- A bar across a linear stage's carriage that steers the steel cover strip as the carriage moves under it. Some bars lift the strip, others press it down.
- Datum: middle of the flat aluminium seat; x across the travel, z away from the seat.
- Seat: 14 mm along the travel, in a pocket 110 mm wide with 6.5 mm corner radii.
- M3 threads in the seat at x ±36, at least 5 mm deep.
- Strip: stainless, 106 wide, 0.15 thick, polished; it slides at z 6 and leaves at up to 17.5° on either side.
- Speed up to 300 mm/s, dry, some dust. The strip must not be scratched.
- 1600 a year.

A dry steel strip at 300 mm/s calls for a soft, slippery bar, so this is acetal. The shape is a plain strip with two holes. At 1600 a year I mill it from stock and save a mould.

The bar is 14 mm wide and 6 mm high, which fills the seat and puts its face at the strip's level. Both long edges of that face are rounded to 3 mm, because the strip leaves at an angle on either side and a sharp edge would scrape it.

Length is 96 mm: each end is 48 mm from the middle, just inside the straight part of the pocket's wall, which ends at 55 − 6.5 = 48.5 mm. The strip overhangs by 5 mm at each side, which it can do without support.

The screw heads must never touch the strip. A 3 mm head in a 4 mm counterbore lies 1 mm below the sliding face, with 2 mm of acetal left under it.

The part in CadQuery (millimetres):

```python
"""Strip guide."""

import cadquery as cq

CLEAR = {3: 3.4, 4: 4.5, 5: 5.5, 6: 6.6, 8: 9.0}
COUNTERBORE = {3: 6.0, 5: 10.0, 8: 14.0}
GUIDE_L = 96
GUIDE_W = 14
GUIDE_T = 6
GUIDE_R = 3
GUIDE_SCREW_X = 36
GUIDE_SINK = 4


def both_sides(x, z):
    return [(x, z), (-x, z)]


guide = (
    cq.Workplane("XY")
    .box(GUIDE_L, GUIDE_W, GUIDE_T, centered=(True, True, False))
    .edges("|X and >Z")
    .fillet(GUIDE_R)
    .faces(">Z")
    .workplane(origin=(0, 0, GUIDE_T))
    .pushPoints(both_sides(GUIDE_SCREW_X, 0))
    .cboreHole(CLEAR[3], COUNTERBORE[3], GUIDE_SINK)
)

result = guide
```
